We need 200,000 fixed posts a year for a wrap-spring brake; each also guides the lead screw that turns inside it.

All distances run rearwards from the rear face of a 3 mm plastic plate at the end of the actuator's rail. The plate has a 17.5 mm hole on the screw's axis, and two 3.5 mm screws pass through it into the rail, 11 mm to each side and 8 mm below the axis. The screw's plain shank is 14 mm and turns at about 265 rpm.

The spring is wound to a bore of about 19.3 mm, opens to 20 mm on the post and takes up 12.1 mm. Dogs and a finger turn round it, no closer than 12 mm to the axis, and reach down to 13.2 mm. The rotating hub's face is at 27.3 mm, with a recess 20.6 mm wide and 1 mm deep; a pull moves it slightly towards the plate. The spring passes up to 0.84 Nm to the post when holding.

The post has to be hard enough for the spring outside and slippery enough for the screw inside. Sintered steel with oil in its pores does both, and the stepped shape can be pressed directly.

The post is 20 mm outside with a 14.2 mm bore, so the wall is 2.9 mm and the screw has 0.1 mm a side. It ends at 27 mm, 0.3 mm short of the recess's mouth and 1.3 mm from its floor; the hub can move forwards without rubbing.

At 14.4 mm a hexagon begins, 20.2 mm across flats. Its corners stand about 1.7 mm proud of the post and stop the spring, yet stay inside the 12 mm radius of the turning parts. That leaves 12.6 mm for the coils.

A 3 mm flange takes the two rail screws. They sit 13.6 mm from the axis, so 0.84 Nm loads each with about 31 N. A 17.4 mm pilot, 2 mm long, centres the post in the plate.

The model, in CadQuery:

```python
"""Brake post. The spring grips its outside; its oil-filled bore is the lead screw's front bush.
z runs forwards along the screw's axis, with the plate's rear face at z = 83; y is up."""

import math

import cadquery as cq

MOTOR_X = 48
WHEEL_W = 9
LOBE_X = MOTOR_X + WHEEL_W / 2 + 0.2
LOBE_T = 3
DOG_END = 69.8
HUB_END = LOBE_X + LOBE_T
POST_D, POST_BORE, POST_X, POST_STOP_X, POST_FLATS = 20, 14.2, HUB_END + 0.3, DOG_END - 1.2, 20.2
POST_FLANGE_T, POST_EAR_D, POST_PILOT_D, POST_PILOT_L = 3, 8, 17.4, 2
RAIL_X = 86
RAIL_SCREWS = [(-11, -8), (11, -8)]
RAIL_SCREW_D = 3.5
PLATE_T = 3


def post_stops(start, end):
    """The hexagon against whose corners the spring is pushed."""
    return (
        cq.Workplane("XY", origin=(0, 0, start))
        .polygon(6, POST_FLATS / math.cos(math.pi / 6))
        .extrude(end - start)
    )


def post_flange(start, end):
    (y, z), half = RAIL_SCREWS[1], POST_EAR_D / 2
    return (
        cq.Workplane("XY", origin=(0, (z - half) / 2, start))
        .rect(2 * (y + half), half - z)
        .extrude(end - start)
        .edges("|Z and <Y").fillet(half - 0.1)
        .edges("|Z and >Y").fillet(2)
    )


def post_body():
    r, pilot, back = POST_D / 2, POST_PILOT_D / 2, RAIL_X - PLATE_T
    return (
        cq.Workplane("XZ")
        .polyline([
            (0, POST_X), (r - 0.8, POST_X), (r - 0.2, POST_X + 0.7), (r, POST_X + 0.7),
            (r, back), (pilot, back), (pilot, back + POST_PILOT_L), (0, back + POST_PILOT_L),
        ])
        .close()
        .revolve(360, (0, 0, 0), (0, 1, 0))
        .union(post_stops(POST_STOP_X, back))
        .union(post_flange(back - POST_FLANGE_T, back))
    )


result = (
    post_body()
    .faces(">Z").workplane(origin=(0, 0, 0))
    .hole(POST_BORE)
    .pushPoints(RAIL_SCREWS)
    .hole(RAIL_SCREW_D + 0.4)
)
```
